Gas reaches the torch's burner through a soft hose, 3.5 mm outside and 1.4 mm bore, and enters an aluminium manifold from behind. Between them we need a closure with a hose connection. Datum: the end face of the manifold's rim, with distances forward into it and back from it.

The rim is 12.6 mm across. Its recess is 8 mm in diameter and 4.2 mm deep, with a lead-in at the mouth. Gas leaves through four holes in the floor, so some space must stay open there. Behind the face, two lugs leave 11 mm between them. Two M1.6 screws come in from the sides with their axis 1.8 mm back; their tips end 3.5 mm from the centre line. The hose is held by a crimped ferrule, 2.2 mm long. The igniter's return wire is soldered on here. Pressure is 7 bar in use and 15 bar in proof, and the manifold gets warm. 200,000 a year.

At 15 bar the gas pushes the closure out with 1.5 × π × 4² = 75 N. A heavy press fit could hold that, but it would load the thin cast rim. I let the screws do it instead. A 10 mm flange, 0.8 mm thick, lies on the rim with its back 0.2 mm in front of the screws, which overlap it by 1.5 mm.

The fit can then be light: a band 0.01 mm over the recess, only to hold the part in assembly. Sealing is left to a 6.5 × 1 O-ring in a groove behind a 7.8 mm lip, squeezed by 25%; FKM suits the warmth. The part goes 3.5 mm deep and leaves 0.7 mm free over the floor for gas to spread.

Behind the flange a 1.6 mm spout ends in a 2 mm barb, with 3 mm of neck for the ferrule to crimp on. The bore is 0.9 mm. Brass turns quickly and takes the solder.

The part in OpenSCAD (millimetres):

```openscad
// Inlet cap; origin at the barb's tip, z forward, so that the rim's end face is at z = 5.

$fn = 96;

GRIP = 0.02;
EDGE = 0.15;  // chamfer at the ends of turned pieces
RECESS_D = 8;

// steps: [diameter, length] or [diameter, length, upper diameter]
CAP = [
    [1.6, 1.2, 2],             // barb
    [1.6, 3],                  // spout
    [10, 0.8],                 // flange
    [RECESS_D + GRIP / 2, 1.6],  // band
    [6.5, 1.3],                // groove
    [RECESS_D - 0.2, 0.6]      // lip
];
CAP_IN = [[0.9, 8.5]];         // bore

// The height at which step i begins.
function start(steps, i) = i == 0 ? 0 : start(steps, i - 1) + steps[i - 1][1];

// The [diameter, height] corners of a row of steps.
function corners(steps) = [
    for (i = [0 : len(steps) - 1])
        let (s = steps[i], z = start(steps, i))
            each [[s[0], z], [len(s) > 2 ? s[2] : s[0], z + s[1]]]
];

// The [diameter, height] corners of a row of steps, with both ends chamfered.
function trace(steps, edge = 0) =
    let (
        points = corners(steps),
        n = len(points),
        first = points[0][0],
        last = points[n - 1][0],
        z = points[n - 1][1]
    )
    edge == 0 ? points : [
        [first - 2 * edge, 0],
        [first, edge],
        for (i = [1 : n - 2]) points[i],
        [last, z - edge],
        [last - 2 * edge, z]
    ];

function reversed(points) = [for (i = [len(points) - 1 : -1 : 0]) points[i]];

// A piece of revolution about z.
module round_piece(outside, inside, edge = EDGE) {
    profile = concat(trace(outside, edge), reversed(trace(inside)));
    rotate_extrude()
        polygon([for (p = profile) [p[0] / 2, p[1]]]);
}

round_piece(CAP, CAP_IN);
```
